This piece joins a steered front wheel's axle to the two plates that swing on its kingpin. Measure outward from the kingpin and up or down from the wheel axle. A fixed arm with a round end of 5.7 mm radius lies just inboard. Each plate is 12 mm wide and has a groove 4 mm wide and 1 mm deep, from 6 to 10 mm out, with two 2.2 mm holes 8.5 mm out and 6.8 mm apart. The groove floors are 10.0 mm above and 12.1 mm below the axle. Against a face 11 mm out stands the stub axle's 13 mm flange, with an M3 thread in its middle. The wheel pushes up with 36 N at 16.5 mm out, which loads each plate with 26 N sideways. For the wheel's toe, this piece and the plates must stay in line within 0.25°. The cart needs two, so 20 a year.

Toe accuracy decides the shape. Screws in clearance holes would let the plates twist, so each end of the block has a tongue that fits the plate's groove. At 3.96 mm in a 4 mm groove and 12 mm long, it allows 0.04 / 12, about 0.2°. The tongue is 1.1 mm high, so it bears on the groove's floor and not on its shoulder.

I mill it from acetal, 12 mm wide, 22.1 mm high and 5 mm thick. The stub axle's face and both tongues are cut from one zero.

The inner face is only 0.3 mm from the arm, so the M3 screw for the stub axle has a countersunk head. That leaves at least 5.3 mm of width at the middle, where the stress is 26 × 12.4 / 22 = 15 MPa. Two M2 threads in each end, 6.8 mm deep, hold the plates.

The part in CadQuery (millimetres):

```python
"""Knuckle block. The origin is on the stub axle, in the inner face; y is up."""

import cadquery as cq

TYRE_BORE = 54.6  # an O-ring JIS B 2401 P53 (52.6 x 5.7), drawn as it sits: stretched by 4 %
TYRE_CORD = 5.7
AXLE_Z = TYRE_BORE / 2 + TYRE_CORD
AXLE_RISE = 11  # axles above the frame; the motor dips into the frame's window
SIDES = (1, -1)  # left, right
FIT = 0.04  # play of a slip or running fit, taken off the shaft
END_PLAY = 0.1
PITCH = {2: 0.4, 2.5: 0.45, 3: 0.5}
CLEARANCE = {2: 2.2, 2.5: 2.7, 3: 3.2}
SUNK_HEAD = {2: 4.5, 2.5: 5.6, 3: 6.7}  # ISO 10642
FRAME_TOP = AXLE_Z - AXLE_RISE
KNUCKLE_W = 12
BLOCK_T = 5  # thickness
PLATE_Z = FRAME_TOP + 20  # underside of the steering plate
BLOCK_Z = FRAME_TOP - END_PLAY
GROOVE_W, GROOVE_DEPTH = 4, 1  # across each knuckle plate; the block's tongue in it sets the wheel's toe
BLOCK_ENDS = (PLATE_Z + GROOVE_DEPTH - AXLE_Z, BLOCK_Z - GROOVE_DEPTH - AXLE_Z)
TONGUE_T, TONGUE_H = GROOVE_W - FIT, GROOVE_DEPTH + END_PLAY  # it bears on the groove's floor
KNUCKLE_SCREW_X, KNUCKLE_THREAD_L = 3.4, 6.8
KNUCKLE_SCREWS = [(side * KNUCKLE_SCREW_X, 0) for side in SIDES]


def drill_depth(d, thread_length):
    return thread_length + 3 * PITCH[d]


def blind_threads(body, face, d, length):
    """Tapped holes for the knuckle screws in an end face, with the rest of their drilled cores."""
    return (
        body.faces(face)
        .workplane(origin=(0, 0, BLOCK_T / 2))
        .pushPoints(KNUCKLE_SCREWS)
        .hole(d, length)
        .pushPoints(KNUCKLE_SCREWS)
        .hole(d - PITCH[d], drill_depth(d, length))
    )


block = (
    cq.Workplane("XY")
    .moveTo(0, sum(BLOCK_ENDS) / 2)
    .rect(KNUCKLE_W, BLOCK_ENDS[0] - BLOCK_ENDS[1])
    .extrude(BLOCK_T)
)

# a rebate leaves the tongue
rebates = (
    cq.Workplane("XY", origin=(0, 0, TONGUE_T))
    .pushPoints([(0, end) for end in BLOCK_ENDS])
    .rect(KNUCKLE_W, 2 * TONGUE_H)
    .extrude(BLOCK_T)
)
block = block.cut(rebates)

# for the stub axle's screw
block = (
    block.faces("<Z")
    .workplane(origin=(0, 0, 0))
    .cskHole(CLEARANCE[3], SUNK_HEAD[3], 90)
)

for face in (">Y", "<Y"):
    block = blind_threads(block, face, 2, KNUCKLE_THREAD_L)

result = block
```
